Hold a small gear motor on the axle line of a classroom robot, inside a hub that turns round it. 12,000 a year.

Axes: z outward from the robot's middle, x up, y forward. The motor's face is at z = 33.5, with a boss 4 across and 0.8 high and two M1.6 threads 9 apart along x. Its gearbox is 12 (x) by 10 (y), 9 long, open at the sides. The encoder's magnet disc, 7.6 across, spins at z = 1.5 to 4.5; loose leads lie above and below it. A second drive mirrors this one beyond z = 0.

The hub's bore is 18 across from z = 28.8, and a part turns in it beyond z = 36.7. Screw heads are 1.3 high. The bearing housing ends at z = 28.3, with 2.2 screw pilots at radius 19.5, at 90, 195 and 345 degrees from x. A wave washer, 26.6 x 23.4, needs backing there against 20 N. A battery pouch lies at y = -14.5.

Peak motor torque is 0.15 N m. The shaft must find its own centre.

The motor can only be held by its face, and the face is deep inside the turning hub. So the carrier is a sleeve that reaches in, on a flange that stays outside. Glass-filled nylon is stiff and tough in the thin walls this leaves.

The sleeve is trimmed to 17.2 across, 0.4 clear of the hub's bore all round. Inside, a 12.2 x 10.2 pocket covers the gearbox's open sides. The floor is 1.4 thick; with the screw heads it ends at z = 36.2, 0.5 short of the turning part.

The flange is 2 thick and closes the bearing housing, so it also backs the washer. Its three ears have 2.7 holes for 2.2 screws. That float lets the shaft centre the motor before the screws are tightened. Peak torque loads each screw with only 0.15 / (3 x 0.0195) = 2.6 N. Toward the battery the flange is cut flat at y = -13.5, which leaves 1 mm.

Two fingers, 10 wide and 1.6 thick at the root, run back to z = 0.5 above and below the encoder disc, at least 2.5 from it, and keep the leads off.

The model, in CadQuery:

```python
"""Motor carrier."""

import math
import cadquery as cq

ST22_D = 2.2
CHASSIS_Y = 11.7
CHASSIS_T = 1.8
CHASSIS_BACK = CHASSIS_Y + CHASSIS_T
MOTOR_AT = 33.5
MOTOR_W = 12
MOTOR_H = 10
GEARBOX_L = 9
MOTOR_BOSS_D = 4
MOTOR_SCREWS = 9
GEARBOX_CORNER = 0.8
BEARING_D = 27
INNER_BEARING = 29.3
WASHER_HIGH = 1
SEAT_AT = INNER_BEARING - WASHER_HIGH
SEAT_WALL = 2
CARRIER_SCREW_R, CARRIER_ANGLES, CARRIER_T, CARRIER_FLOOR, CARRIER_NOSE_D = 19.5, (90, 195, 345), 2, 1.4, 17.2
CARRIER_FLOAT = 0.25  # the motor's shaft centres the carrier before its screws are tightened
CARRIER_FLAT = CHASSIS_BACK  # the flange ends short of the cell, wherever that lies in its cradle
FINGER_FROM, FINGER_T, FINGER_W, FINGER_AHEAD, FINGER_END = 6.3, 1.6, 10, 1, 0.5  # two fingers keep the leads off the encoder's disc


def at_carrier_screw(angle, radius=CARRIER_SCREW_R):
    return radius * math.cos(math.radians(angle)), radius * math.sin(math.radians(angle))


def make_motor_carrier():
    """Holds the motor by its face inside the hub, sleeves its open gears, roofs its encoder's disc, and backs the wave washer"""
    flange, floor, back = SEAT_AT - CARRIER_T, MOTOR_AT + CARRIER_FLOOR, MOTOR_AT - GEARBOX_L
    sleeve = (
        cq.Sketch()
        .rect(MOTOR_W + 3.2, MOTOR_H + 3.2)
        .vertices()
        .fillet(1.5)
        .reset()
        .circle(CARRIER_NOSE_D / 2, mode="i")
    )
    gearbox = (
        cq.Sketch()
        .rect(MOTOR_W + 0.2, MOTOR_H + 0.2)
        .vertices()
        .fillet(GEARBOX_CORNER + 0.1)
    )

    at_flange = cq.Workplane("XY", origin=(0, 0, flange))
    at_motor = cq.Workplane("XY", origin=(0, 0, MOTOR_AT))

    carrier = at_flange.circle(BEARING_D / 2 + SEAT_WALL - 0.2).extrude(CARRIER_T)
    carrier = carrier.cut(
        at_flange.center(0, -CARRIER_FLAT - SEAT_WALL / 2).rect(BEARING_D, SEAT_WALL).extrude(CARRIER_T)
    )
    for angle in CARRIER_ANGLES:
        carrier = carrier.union(
            at_flange.pushPoints([at_carrier_screw(angle, CARRIER_SCREW_R - 4)])
            .slot2D(8 + 6, 6, angle)
            .extrude(CARRIER_T)
        )
    carrier = carrier.cut(
        at_flange.pushPoints([at_carrier_screw(angle) for angle in CARRIER_ANGLES])
        .circle(ST22_D / 2 + CARRIER_FLOAT)
        .extrude(CARRIER_T)
    )

    carrier = carrier.union(
        cq.Workplane("XY", origin=(0, 0, SEAT_AT)).placeSketch(sleeve).extrude(floor - SEAT_AT, taper=0.6)
    )
    carrier = carrier.union(
        cq.Workplane("XY", origin=(0, 0, back)).placeSketch(sleeve).extrude(flange - back)
    )
    carrier = carrier.union(
        cq.Workplane("XY", origin=(0, FINGER_AHEAD, flange))
        .rarray(2 * FINGER_FROM + FINGER_T, 1, 2, 1)
        .rect(FINGER_T, FINGER_W)
        .extrude(FINGER_END - flange, taper=0.6)
    )

    carrier = carrier.cut(at_motor.placeSketch(gearbox).extrude(-GEARBOX_L, taper=-0.6))
    carrier = carrier.cut(at_motor.circle((MOTOR_BOSS_D + 0.2) / 2).extrude(CARRIER_FLOOR))
    carrier = carrier.cut(
        at_motor.rarray(MOTOR_SCREWS, 1, 2, 1).circle(1.8 / 2).extrude(CARRIER_FLOOR)
    )
    return carrier


result = make_motor_carrier()
```
